A rigid air tube, 3.2 mm in diameter and 72 mm long, runs along the top of a robot's boom. It needs holding at two points, each 8 mm in from a tube end. Each holder sits on one stud, 4.88 mm across and 1.7 mm high, in an 8 mm grid with other elements right beside it.

Measured from the face that the stud stands on, the tube's axis is 7.2 mm up. Rubber hoses, 4 mm outside, are pushed over the last 5 mm of the tube at each end and must not be pinched. The hoses tug gently as the arm moves, and crews will take the tube out and put it back by hand. There are two tubes, so four holders a year.

The holder has to spring each time the tube goes in or out, so I sinter it from PA12 rather than print it in a stiffer resin.

The foot is a 7.8 mm square tile, 3.2 mm high. Its socket is 4.8 mm wide and 2 mm deep, which grips the single stud.

Above it stand two jaws with a 3.15 mm bore, 0.05 mm tight on the tube. They are cut off 0.8 mm above the tube's axis, which leaves a 2.7 mm mouth. The tube can't lift out by itself. Slide it in and out from the end, with its hoses off, and never force it through the mouth: there each jaw would have to give 0.24 mm over a height of only 2.4 mm. As a plain cantilever 1.5 mm thick it would strain by 1.5 × 1.5 × 0.24 / 2.4² = 9%, and sintered PA12 bears about 3% time after time. From the end, the bore has to open by only 0.05 mm.

The jaws are only 3.2 mm long. The hose starts 3 mm from the holder's middle, so 1.4 mm stays free. The walls beside the bore are 1.5 mm thick.

Sintering scatters by about 0.2 mm, which is more than the grip on the stud (0.08 mm) or on the tube (0.05 mm). So I sinter a few spares with the socket and the bore stepped by 0.1 mm, up to 0.2 mm either way, try them on a stud and a tube, and use the size that grips both.

The part in CadQuery (millimetres):

```python
"""Clip tile."""

import cadquery as cq

PITCH = 8
PLAY = 0.2  # an element is this much short of its pitches
THICK = PITCH - PLAY
PLATE_H = 3.2
BRICK_WALL = 1.5
SOCKET_H = 2
RECESS_D = 6.2
GRIP = 0.05  # interference of a pressed seat
BAR_D = 3.2  # rigid tubes and hose nipples
CLIP_Z = 7.2
CLIP_WRAP = 0.8
UP = (True, True, False)


def make_clip_tile():
    """A 1 x 1 tile whose jaws hold a tube along X."""
    socket = cq.Workplane("XY").box(
        THICK - 2 * BRICK_WALL, THICK - 2 * BRICK_WALL, SOCKET_H, centered=UP
    )
    plate = cq.Workplane("XY").box(THICK, THICK, PLATE_H, centered=UP).cut(socket)

    clip = cq.Workplane("YZ", origin=(0, 0, CLIP_Z))
    stem = cq.Workplane("XY", origin=(0, 0, PLATE_H)).box(
        BAR_D, RECESS_D, CLIP_Z - PLATE_H, centered=UP
    )
    bore = clip.circle((BAR_D - GRIP) / 2).extrude(PITCH / 2, both=True)
    mouth = cq.Workplane("XY", origin=(0, 0, CLIP_Z + CLIP_WRAP)).box(
        PITCH, PITCH, PITCH, centered=UP
    )
    jaws = (
        clip.circle(RECESS_D / 2)
        .extrude(BAR_D / 2, both=True)
        .union(stem)
        .cut(bore)
        .cut(mouth)
    )
    return plate.union(jaws)


result = make_clip_tile()
```
